Three of these idlers carry the full output torque of a robot joint between a sun and a fixed ring, which makes 6,000 a year.

- Centre distance to the sun: 10.8 mm. Sun: 12 teeth, module 0.6, 20°, shift +0.3, 8.2 mm wide.
- Ring: 60 teeth, 8.2 mm wide, roots on 36.9 mm, tips on 35 mm, tooth gaps 0.83 mm wide on the 36 mm pitch circle. Its broach must pass the 37 mm bearing seats at both ends of the teeth.
- The stage needs 24 teeth here. Each gear of a mesh gives 0.015 mm of tooth thickness for play.
- It turns on a drawn cup needle bearing, 4 x 8 x 8 mm, on a fixed pin.
- Washers, 10 mm across, stand 8.3 mm apart at its ends.
- At the 20 N m peak each mesh carries up to 333 N and the bearing 617 N, reversing; 150 rpm at most.
- Greased for life.

Contact with the small sun reaches about 1,500 MPa at peak, so the teeth need a hard skin over a tough core: 16MnCr5, turned, hobbed, case-hardened and ground. The face is 7 mm wide and lies inside both mating gears.

Against a +0.3 sun at the standard centre distance, this gear is shifted -0.3. Its tips are cut to 15 mm, an addendum of only 0.8 module, which leaves 0.15 mm to the ring's roots.

The needle bearing is 8 mm long, wider than the teeth. A 10 mm hub on each side, 0.6 mm high, brings the length to 8.2 mm, so the hubs meet the washers and the bearing's cup stays 0.1 mm inside. That leaves 0.05 mm of end play on each side. The bore is 7.988 mm for the cup's press fit, with 2.3 mm of metal between it and the tooth roots.

CAD program (build123d, mm):

```python
"""Second planet gear."""

import math
from build123d import *

BREAK = 0.2
MOUTH = 0.1  # chamfer of the hubs' outer edges
MODULE, PRESSURE_ANGLE, SHIFT, BACKLASH = 0.6, 20, 0.3, 0.015  # the backlash comes off each gear of a mesh
PLANET_TEETH = 24
ADDENDUM = 0.8  # of the planets, in modules: stub teeth let the ring's broach pass its bearing seats
PLANET_D = MODULE * (PLANET_TEETH + 2 * ADDENDUM - 2 * SHIFT)
SECOND_FACE = 7
PLANET_HUB_D, PLANET_HUB = 10, 0.6  # on both sides of a second planet, a little proud of its needle bearing
NEEDLE_BEARING_OD = 8  # outside diameter, once pressed in
NEEDLE_SEAT = NEEDLE_BEARING_OD - 0.012  # N6
SECOND_PLANET_OUT = [
    (PLANET_HUB_D, -PLANET_HUB, MOUTH), (PLANET_HUB_D, 0), (PLANET_D, 0, BREAK), (PLANET_D, SECOND_FACE, BREAK),
    (PLANET_HUB_D, SECOND_FACE), (PLANET_HUB_D, SECOND_FACE + PLANET_HUB, MOUTH)]


def polar(radius, angle):
    return radius * math.cos(math.radians(angle)), radius * math.sin(math.radians(angle))


def spaced(count, first=0):
    return [first + 360 * k / count for k in range(count)]


def half_section(outside, inside):
    """The sketch that a turned piece is revolved from."""
    corners = outside + inside[::-1]
    with BuildSketch(Plane.XZ) as section:
        Polygon(*[(d / 2, z) for d, z, *_ in corners], align=None)
        for d, z, *edge in corners:
            if edge:
                chamfer(section.vertices().sort_by_distance((d / 2, z, 0))[0], edge[0])
    return section.sketch


def flank(teeth, shift, thinner, root_d, tip_d, steps=5):
    """An involute flank from root to tip, as radius and angle from the tooth's middle."""
    alpha = math.radians(PRESSURE_ANGLE)
    base = MODULE * teeth / 2 * math.cos(alpha)
    half = (math.pi / 2 + 2 * shift * math.tan(alpha) - thinner / MODULE) / teeth + math.tan(alpha) - alpha
    first, last = (math.sqrt(max(d / 2 / base, 1) ** 2 - 1) for d in (root_d, tip_d))
    rolls = [first + (last - first) * k / steps for k in range(steps + 1)]
    return [(base * math.hypot(1, t), math.degrees(half - t + math.atan(t))) for t in rolls]


def toothed(teeth, shift, thinner, root_d, tip_d, z=0, tip_r=0):
    """A spur gear's outline with a tooth on +x; as a hole it gives inner teeth with a gap on +x, whose roots tip_r rounds."""
    side = flank(teeth, shift, thinner, root_d, tip_d)
    foot, pitch = side[0][1], 360 / teeth
    rising, falling = [polar(r, -t) for r, t in side], [polar(r, t) for r, t in side]
    with BuildLine() as tooth:
        if tip_r:
            lean = math.radians(PRESSURE_ANGLE + side[-1][1])
            land = side[-1][1] - math.degrees(tip_r * (1 - math.sin(lean)) / math.cos(lean) / (tip_d / 2))
            side = flank(teeth, shift, thinner, root_d, tip_d - 2 * tip_r * (1 - math.sin(lean)))
            for way in (-1, 1):
                face = Spline(*[polar(r, way * t) for r, t in side])
                TangentArc(face @ 1, polar(tip_d / 2, way * land), tangent=face % 1)
            ThreePointArc(*[polar(tip_d / 2, t) for t in (-land, 0, land)])
        else:
            Spline(*rising)
            ThreePointArc(rising[-1], (tip_d / 2, 0), falling[-1])
            Spline(*falling)
        if side[0][0] > root_d / 2 + 0.01:  # radial below the base circle
            Line(polar(root_d / 2, -foot), rising[0])
            Line(falling[0], polar(root_d / 2, foot))
        ThreePointArc(*[polar(root_d / 2, t) for t in (foot, pitch / 2, pitch - foot)])
    with BuildSketch(Plane.XY.offset(z)) as outline:
        make_face([Rot(0, 0, a) * edge for a in spaced(teeth) for edge in tooth.edges()])
    return outline.sketch


def tooth_gaps(teeth, shift, z=0):
    """What the hob takes from a blank."""
    tip_d = MODULE * (teeth + 2 + 2 * shift)
    gear = toothed(teeth, shift, BACKLASH, tip_d - 4.5 * MODULE, tip_d + 0.1)
    with BuildSketch(Plane.XY.offset(z)) as gaps:
        Circle(tip_d)
        add(gear, mode=Mode.SUBTRACT)
    return gaps.sketch


outside = SECOND_PLANET_OUT
bore = NEEDLE_SEAT
face = SECOND_FACE

with BuildPart() as planet:
    revolve(half_section(outside, [(bore, outside[end][1], BREAK) for end in (0, -1)]), Axis.Z)
    extrude(tooth_gaps(PLANET_TEETH, -SHIFT), face, mode=Mode.SUBTRACT)

result = planet.part
```
